A hollow shaft is needed to drive a bevel pinion in a robot's wrist with up to 9 N m at about 3,400 rpm, while a second, 12 mm shaft runs inside it at another speed; we build 300 a year. Distances run rearward from the gears' common apex: the pinion has a 25 mm bore with a 4 mm keyway and its back at 42, ball bearings of 25 × 37 × 7 stand at 42 to 49 and 140 to 147, and a 25 mm seal runs between them. The inner shaft's needle bearings, 16 mm outside and 14 long, belong in the two ends, against thrust washers at 29.5 and 180, and a drive tube with a hexagon socket 22 mm across flats and 32 deep comes up from behind to 155.5.

Everything here fights for wall thickness between a 25 mm bearing and a 16 mm needle bearing. I turn the shaft from 42CrMo4 and drill it through at 13 mm, opening both ends to 16 for the needles; the inner shaft has 0.5 mm a side in between.

The usual key for a 25 mm shaft is 8 × 7 and sinks 4 mm, which would leave 0.5 mm over the needle bearing. A 4 × 4 × 10 key sinks 2.5 and leaves 2. At 9 N m it carries 720 N on about 9 mm², or 80 MPa, and the pinion is bonded as well.

The pinion's seat is 24.97 mm, for the retaining compound; the bearings' is 25.01, a light press. A 28.6 mm collar at 147 to 155 locates the rear bearing. Behind it the end is milled to a hexagon 21.98 across flats, which the tube drives without a keyway and which still leaves 3 mm over the needle bearing.

The model, in build123d:

```python
"""J5 pinion shaft."""

import math
from dataclasses import dataclass
from build123d import *

RING_PRESS = 0.01
BOND = 0.03  # play of a seat that is fixed with retaining compound
SHIM_T = 0.5  # a shim pack as drawn; the fitter takes 0.2 to 0.8


def facing(way, x=0, y=0, z=0):
    """The plane through (x, y, z) whose normal is the named axis."""
    normal = [(-1 if way[0] == "-" else 1) * (way[1] == axis) for axis in "XYZ"]
    return Plane((x, y, z), x_dir=(0, 1, 0) if way[1] == "X" else (1, 0, 0), z_dir=normal)


def polar(r, angle):
    return r * math.cos(math.radians(angle)), r * math.sin(math.radians(angle))


def ring(count, circle, start=0):
    return [polar(circle / 2, start + 360 * k / count) for k in range(count)]


def corners(x, y):
    return [(x, y), (-x, y), (-x, -y), (x, -y)]


def rect(length, width, r=0):
    return [(x, y, r) for x, y in corners(length / 2, width / 2)]


def hexagon(across_flats):
    return ring(6, across_flats / math.cos(math.radians(30)))


def outline(points):
    """The face through corners (x, y), or (x, y, radius) where they are rounded."""
    spots, turns = [Vector(p[0], p[1]) for p in points], []
    for k, (here, point) in enumerate(zip(spots, points)):
        back, on = (spots[k - 1] - here).normalized(), (spots[(k + 1) % len(spots)] - here).normalized()
        r, half = point[2] if len(point) > 2 else 0, math.radians(back.get_angle(on)) / 2
        turns.append([here + back * (r / math.tan(half)), here + (back + on).normalized() * (r / math.sin(half) - r), here + on * (r / math.tan(half))] if r else [here])
    return closed(turns)


def closed(turns):
    """Joins corners and three-point arcs by straight lines."""
    edges = []
    for turn, following in zip(turns, turns[1:] + turns[:1]):
        if len(turn) == 3:
            edges.append(Edge.make_three_point_arc(*turn))
        if (following[0] - turn[-1]).length > 1e-6:
            edges.append(Edge.make_line(turn[-1], following[0]))
    face = Face(Wire(edges))
    return face if face.normal_at().Z > 0 else -face


def disc(d, x=0, y=0):
    return Pos(x, y) * Face(Wire.make_circle(d / 2))


def meridian(profile, on=Plane.XY):
    """A profile of (radius, height) corners, stood up on the normal of a plane."""
    return Plane(on.origin, x_dir=on.x_dir, z_dir=-on.y_dir) * outline(profile)


def turn(profile, on=Plane.XY, mode=Mode.ADD):
    return revolve(meridian(profile, on), Axis(on.origin, on.z_dir), mode=mode)


def pad(face, on, height, taper=0, mode=Mode.ADD):
    return extrude(on * face, height, dir=on.z_dir, taper=taper, mode=mode)


def pocket(face, on, depth):
    return extrude(on * face, depth, dir=-on.z_dir, mode=Mode.SUBTRACT)


def key_shape(width, length):
    return outline(rect(width, length, width / 2))


J5_HEX = 22
HEX_PLAY = 0.02
KEY_W, KEY_L, KEY_SUNK = 4, 10, 2.5  # DIN 6885 A 4 x 4 x 10


@dataclass(frozen=True)
class Mitre:
    """A stock mitre gear: the apex of its cone at the origin, its back toward +z."""
    module: float
    teeth: int
    face: float
    bore: float
    hub: float
    boss: float
    back: float  # mounting distance


J5_MITRE, J6_MITRE = Mitre(2, 25, 8, 25, 40, 28.8, 42), Mitre(1.5, 20, 6, 12, 20, 17, 28)
THRUST_WASHER = (12.3, 21, 1)
J5_SHAFT_NOSE, J5_SHAFT_COLLAR, J5_SHAFT_HEX, J5_SHAFT_END = J6_MITRE.back + SHIM_T + THRUST_WASHER[2], 147, 155, 180
J5_KEY_AT = 36
NEEDLE_L = 14


def lathe(outside, inside=()):
    """Revolves the outside (radius, z), less the bore."""
    turn([*outside, *inside[::-1]] if inside else [(0, outside[0][1]), *outside, (0, outside[-1][1])])


def steps(*rows, start=0, lead=0.5, inside=False):
    """A stepped profile from rows of (diameter, end), with a lead-in at both ends."""
    points, z = [], start
    for d, end in rows:
        slight = points and abs(points[-1][0] - d / 2) < 0.3  # a slight step is a ramp
        points += [(d / 2, z + (1 if slight else 0)), (d / 2, end)]
        z = end
    (r0, z0), (r1, z1), way = points[0], points[-1], lead if inside else -lead
    return [(r0 + way, z0), (r0, z0 + lead), *points[1:-1], (r1, z1 - lead), (r1 + way, z1)]


def flats(across, z0, z1):
    """Mills a shaft's end to a hexagon."""
    pad(disc(4 * across) - outline(hexagon(across - HEX_PLAY)), Plane.XY.offset(z0), z1 - z0, mode=Mode.SUBTRACT)


def keyseat(shaft, z):
    pocket(key_shape(KEY_W, KEY_L), facing("+X", shaft / 2 + 1, 0, z), KEY_SUNK + 1)


J5_SHAFT = (steps((25 - BOND, J5_MITRE.back - 1), (25 + RING_PRESS, J5_SHAFT_COLLAR), (28.6, J5_SHAFT_HEX), (24.8, J5_SHAFT_END), start=J5_SHAFT_NOSE),
            steps((16, J5_SHAFT_NOSE + NEEDLE_L), (13, J5_SHAFT_END - NEEDLE_L), (16, J5_SHAFT_END), start=J5_SHAFT_NOSE, lead=0.3, inside=True))

with BuildPart() as part:
    lathe(*J5_SHAFT)
    flats(J5_HEX, J5_SHAFT_HEX, J5_SHAFT_END)
    keyseat(25, J5_KEY_AT)

result = part.part
```
